- A roller that guides one end of a shutter slat in its track.
- It turns on a steel pin with a 4 mm shoulder, 12 mm long, between the slat's end (datum) and a 6 mm head.
- The track's groove is 7 mm wide. It begins 6 mm from the slat's end and is 9.5 mm deep.
- The curtain pushes and pulls with up to 50 N. The slats are 24 mm apart, and the tightest bend has a radius of 47.5 mm.
- Quiet running beside patients; grease on the pin is allowed.
- 6,200 a year.

In the tightest bend the curtain presses each slat sideways with 50 × 24 / 47.5 = 25 N, or 13 N per roller. Plain nylon on a greased pin carries that easily, runs quietly and needs no bearing.

At 6,200 a year a small mould pays, and its needs shape the part. It is a plain tube, 11.6 mm long, moulded round a core pin with 0.6 degrees of draft inside and out. The mould parts at the wide end.

The outside tapers from 6.6 to about 6.4 mm, so the 7 mm groove always leaves at least 0.4 mm. The bore opens from 4.16 to 4.4 mm on the 4 mm shoulder. About 1 mm of wall remains at the thin end. The length leaves 0.4 mm of end play under the pin's head, so the roller can't be clamped.

The part in build123d (millimetres):

```python
"""Glide. A nylon roller that turns on its pin's greased shoulder."""

import math
from build123d import *

GLIDE_D = 6.6
GLIDE_L = 11.6
PIN_D = 4


def tan(degrees):
    return math.tan(math.radians(degrees))


def facet(corners):
    """A flat face through corners (x, y, z), rounded where a fourth number gives a radius."""
    face = Face(Wire.make_polygon([c[:3] for c in corners]))
    for c in corners:
        if len(c) > 3:
            face = face.fillet_2d(c[3], [face.vertices().sort_by_distance(c[:3])[0]])
    return face


def outline(corners):
    """The same in a sketch: corners (u, v) or (u, v, radius)."""
    face = facet([(c[0], c[1], 0, *c[2:]) for c in corners])
    return face if face.normal_at().Z > 0 else -face


def turned(*profile):
    """A piece turned about z from its profile (radius, z) or (radius, z, corner radius)."""
    with BuildPart() as piece:
        with BuildSketch(Plane.XZ):
            add(outline(profile))
        revolve(axis=Axis.Z)
    return piece.part


r, bore, draft = GLIDE_D / 2, PIN_D / 2 + 0.08, GLIDE_L * tan(0.6)

result = turned((bore, 0), (r, 0), (r - draft, GLIDE_L, 0.3), (bore + draft, GLIDE_L))
```
